We need a foot that holds a 2.1 kg transformer on a cabinet panel, one at the front of its core and one at the rear, 12,000 a year.

Measure from the panel surface, the core's middle and the core face that the foot lies on. The core is 96 mm wide and starts 2 mm off the panel. Its outer legs are 16 mm wide, and the joint between yoke and legs is 18 mm up. Two core bolts in 5.2 mm insulating sleeves pass at 40 mm each side, 10 mm up; the sleeves locate the foot. Between the legs the coil overhangs from 18 mm up, out to 31.5 mm each side.

Two M5 panel screws stand 29 mm each side and 19 mm out from the core face. The foot may reach 32 mm out. Lorry bumps pull it off the panel with up to 40 N at either screw. It must also conduct to earth through the panel.

The foot joins an upright core face to a flat panel, so it is an angle. At 12,000 a year I stamp it in a progressive die from 1.52 mm DC01 steel and zinc plate it.

The web between the legs is only 13.5 mm high, which leaves 4.5 mm under the coil. At each leg a 16 mm wide round ear rises to 23 mm, so it also bears on the sheets above the joint at 18 mm. The 5.5 mm holes fit the 5.2 mm sleeves.

The sole reaches 26.5 mm out. Its two slots are 6.2 mm wide and open at the toe, so an M5 screw can sit up to 4.9 mm further in than nominal. They end 8 mm short of the bend.

40 N at one screw, on an 18 mm lever and a strip just 25 mm wide, gives about 75 MPa. That is well under the steel's yield.

CAD program (CadQuery, mm):

```python
"""Foot. The face on the core is y = 0, the sole z = 0."""

import cadquery as cq

SHEET = 1.52  # 16 gauge
BEND_R = 1.5
CORNER_R = 1
CORE_W = 96
LEG = CORE_W / 6  # also the width of yokes and windows
WINDOW_H = CORE_W / 2
CORE_H = WINDOW_H + 2 * LEG
CORE_HOLE = 5.5
BOLT_X, BOLT_Z = (CORE_W - LEG) / 2, (CORE_H - LEG) / 2  # from the core's middle
CORE_Z = 2 + CORE_H / 2
LOW_BOLT = CORE_Z - BOLT_Z
FOOT_D, FOOT_WEB_H, EAR_H = 26.5, 13.5, 23
FOOT_SLOT, FOOT_SLOT_L, FOOT_SLOT_X = 6.2, 15.5, 29

part = (
    cq.Workplane("YZ")
    .moveTo(0, EAR_H)
    .lineTo(-SHEET, EAR_H)
    .lineTo(-SHEET, SHEET + BEND_R)
    .tangentArcPoint((-SHEET - BEND_R, SHEET), relative=False)
    .lineTo(-FOOT_D, SHEET)
    .lineTo(-FOOT_D, 0)
    .lineTo(-SHEET - BEND_R, 0)
    .tangentArcPoint((0, SHEET + BEND_R), relative=False)
    .close()
    .extrude(CORE_W / 2, both=True)
    .edges("|Z and <Y")
    .fillet(CORNER_R)
)

# web and two round ears
front = (
    cq.Workplane("XZ")
    .rect(CORE_W, 2 * FOOT_WEB_H)
    .extrude(FOOT_D)
    .pushPoints([(-BOLT_X, 0), (BOLT_X, 0)])
    .slot2D(2 * EAR_H, LEG, 90)
    .extrude(FOOT_D)
    .edges("|Y")
    .edges(cq.selectors.BoxSelector((-BOLT_X, -FOOT_D, FOOT_WEB_H - 0.1), (BOLT_X, 0, FOOT_WEB_H + 0.1)))
    .fillet(CORNER_R)
)
bolt_holes = (
    cq.Workplane("XZ")
    .pushPoints([(-BOLT_X, LOW_BOLT), (BOLT_X, LOW_BOLT)])
    .circle(CORE_HOLE / 2)
    .extrude(FOOT_D)
)
foot_slots = (
    cq.Workplane("XY")
    .pushPoints([(-FOOT_SLOT_X, -FOOT_D), (FOOT_SLOT_X, -FOOT_D)])
    .slot2D(2 * FOOT_SLOT_L, FOOT_SLOT, 90)
    .extrude(SHEET)
)

result = part.intersect(front).cut(bolt_holes).cut(foot_slots)
```
